Dust must stay out of a control box in an unheated industrial hall. This seal sits inside the box's door.

Datum: the middle of the door.
- Door: a steel tray, 247 x 299 mm between its flanges. The seal is stuck to its inner face.
- Box: a rim of 1.5 mm sheet presses on the seal. The rim's middle line is a rectangle of 224.5 x 274.5. With the door shut, its edge stands 5.5 from the door's inner face.
- A single quarter-turn lock, turned by hand, has to close the door against the seal.
- The hinged door may hang about 2 mm off its line.
- Yearly need: 300.

One lock, turned by hand, can't squeeze solid rubber round a metre of rim, so the seal is soft closed-cell foam. It is 8 thick in a gap of 5.5. The rim sinks in by 2.5, about 31 %, which takes up waviness in the sheet and still lets the door close easily.

The strip is 10 wide and centred on the rim's line. The 1.5 mm edge then has over 4 mm of foam on each side, more than the door's 2 mm of play.

That makes a frame of 234.5 x 284.5 outside, which clears the door's flanges by 6 or more. Its corners are rounded by 3.

It is cut from sheet as one closed frame, in one stroke of a steel-rule die. Strips would waste less foam, but would leave four joints to leak dust.

The part in CadQuery (millimetres):

```python
"""Door gasket."""

import cadquery as cq

BOX_W = 250
BOX_H = 300
BOX_T = 1.5
GUTTER = 12
GASKET_W, GASKET_T, GASKET_CORNER_R = 10, 8, 3
GASKET_LINE = [size - 2 * GUTTER - BOX_T for size in (BOX_W, BOX_H)]

w, h = GASKET_LINE
opening = (
    cq.Workplane("XY")
    .rect(w - GASKET_W, h - GASKET_W)
    .extrude(GASKET_T)
    .edges("|Z")
    .fillet(GASKET_CORNER_R)
)
gasket = (
    cq.Workplane("XY")
    .rect(w + GASKET_W, h + GASKET_W)
    .extrude(GASKET_T)
    .edges("|Z")
    .fillet(GASKET_CORNER_R)
    .cut(opening)
)

result = gasket
```
